Under the upper tray of a restaurant robot, a stiff support has to carry 5 kg of dishes and give a flat bed for adhesive tape. Measured from the floor under the drive axle's middle, with y rearward, two steel rails 20 mm wide lie at x ±150 from y −243 to −443, tops level at z 933, with M5 places at y −288 and −413; no screw head may stand above the support. The thin plastic tray covers it from above and leaves a room 480 mm wide and about 300 deep, centred on y −335, with its underside at z 937. Five tape strips, 25 × 220 × 1 mm, run fore and aft at x 0, ±125 and ±210. The yearly need is 200.

The room fixes the height: 937 less 1 mm of tape and 933 for the rails leaves 3 mm. A flat 3 mm aluminium sheet fills it, laser-cut with no bends.

It is 452 × 274 mm, so it reaches under both outer strips and stays about 14 mm inside the tray all round. The rails stand well in from the ends: 66 mm overhangs on each side and 280 mm lies between, so neither part bends much.

Four 5 mm holes take pressed-in studs from above, whose heads sit flush and leave the bed flat.

Two windows of 90 × 130 mm with 20 mm corners save about 180 g at the robot's front, where weight tips it. They lie between the strips: a 40 mm web stays under the middle one, and the next strips start 2.5 mm outside the windows.

The model, in build123d:

```python
"""Tray plate."""

from build123d import *

SIDES = (1, -1)
THIN_WALL = 2
TRAY_DISH = 6
TRAY_R = 12
UPPER_TRAY, LOWER_TRAY = (-490, -180, 945), (-505, -239, 656)  # front, back, top of the rim
TRAY_PLATE_T, TRAY_PLATE_W, TRAY_INSET = 3, 452, 18  # aluminium under each tray
TRAY_TAPE = (25, 220, 1)  # strips of acrylic foam tape bond each tray, and let it expand on the aluminium
UPPER_RAIL_TOP, LOWER_RAIL_TOP = (t[2] - TRAY_DISH - THIN_WALL - TRAY_TAPE[2] - TRAY_PLATE_T for t in (UPPER_TRAY, LOWER_TRAY))
FRAME_Y = -243
POST_X = 202
UPPER_RAIL_X = 150
RAIL_HOLES = (45, 170)
UPPER_STUDS, LOWER_STUDS = ([(s * x, FRAME_Y - y) for s in SIDES for y in RAIL_HOLES] for x in (UPPER_RAIL_X, POST_X))


def deck_outline(size):
    width, front, back, radius = size
    with BuildSketch() as outline:
        with Locations((0, (front + back) / 2)):
            RectangleRounded(width, back - front, radius)
    return outline.sketch


with BuildPart() as plate:
    with BuildSketch(Plane.XY.offset(UPPER_RAIL_TOP)):
        add(deck_outline((TRAY_PLATE_W, UPPER_TRAY[0] + TRAY_INSET, UPPER_TRAY[1] - TRAY_INSET, TRAY_R)))
        with Locations(*UPPER_STUDS):
            Circle(2.5, mode=Mode.SUBTRACT)
        with Locations(*[(x, FRAME_Y - sum(RAIL_HOLES) / 2) for x in (-65, 65)]):
            RectangleRounded(90, 130, 20, mode=Mode.SUBTRACT)
    extrude(amount=TRAY_PLATE_T)

result = plate.part
```
